Please design the small adjuster that takes the play out of a linear guide. A fitter turns it from above while watching a dial gauge, and it has to push a steel guide block sideways by up to 0.15 mm against the plate above it.

Plate and block lie face to face; that joint is the datum. The plate is 8 mm thick with a 6 mm hole right through. The block has a 6 mm hole, 6 mm deep, below it. Once the play is gone, two M6 screws beside the adjuster clamp block and plate, and carry the working load by friction. Another plate then covers the hole, so nothing may stand out. We use 400 a year.

A pin with two offset diameters does this in one piece. The head turns in the plate and the foot in the block, both 5.99 mm across, with their axes 0.15 mm apart. A turn of 90 degrees from the neutral position gives the full shift.

The head ends 0.5 mm below the plate's top, and a slot 1 mm wide and 1.2 mm deep takes a screwdriver. The foot reaches 6 mm into the block. Between them is a neck of 5 mm diameter, 2 mm long. Even with the offset it stays inside both diameters (2.5 + 0.15 is less than 2.995), so no step catches at the joint.

The clamped screws carry the load, so free-cutting steel will do, blackened. Head and neck are turned from the bar and the foot in an offset collet; then the slot is milled. Both ends are chamfered 0.5 mm to find their holes.

The part in CadQuery (millimetres):

```python
"""Eccentric pin."""

import cadquery as cq

EDGE = 0.5
DOWEL_D = 6
DOWEL_DEPTH = 6
ECCENTRIC, ECCENTRIC_D, ECCENTRIC_NECK, ECCENTRIC_SLOT = 0.15, DOWEL_D - 0.01, (5, 2), (1, 1.2)  # the pins that take the play out of the guides
CARRIAGE_T = 8

(neck_d, neck_l), (slot_w, slot_depth), top = ECCENTRIC_NECK, ECCENTRIC_SLOT, CARRIAGE_T - EDGE

# its head turns in the carriage plate, its foot in a block; z = 0 between the two
head = (
    cq.Workplane("XY", origin=(0, 0, neck_l / 2))
    .circle(ECCENTRIC_D / 2)
    .extrude(top - neck_l / 2)
    .faces(">Z")
    .edges()
    .chamfer(EDGE)
)
foot = (
    cq.Workplane("XY", origin=(ECCENTRIC, 0, -neck_l / 2))
    .circle(ECCENTRIC_D / 2)
    .extrude(-(DOWEL_DEPTH - neck_l / 2))
    .faces("<Z")
    .edges()
    .chamfer(EDGE)
)
neck = cq.Workplane("XY").circle(neck_d / 2).extrude(neck_l / 2, both=True)
slot = cq.Workplane("XY", origin=(0, 0, top - slot_depth)).box(
    DOWEL_D, slot_w, slot_depth, centered=(True, True, False)
)
pin = neck.union(head).union(foot).cut(slot)

result = pin
```
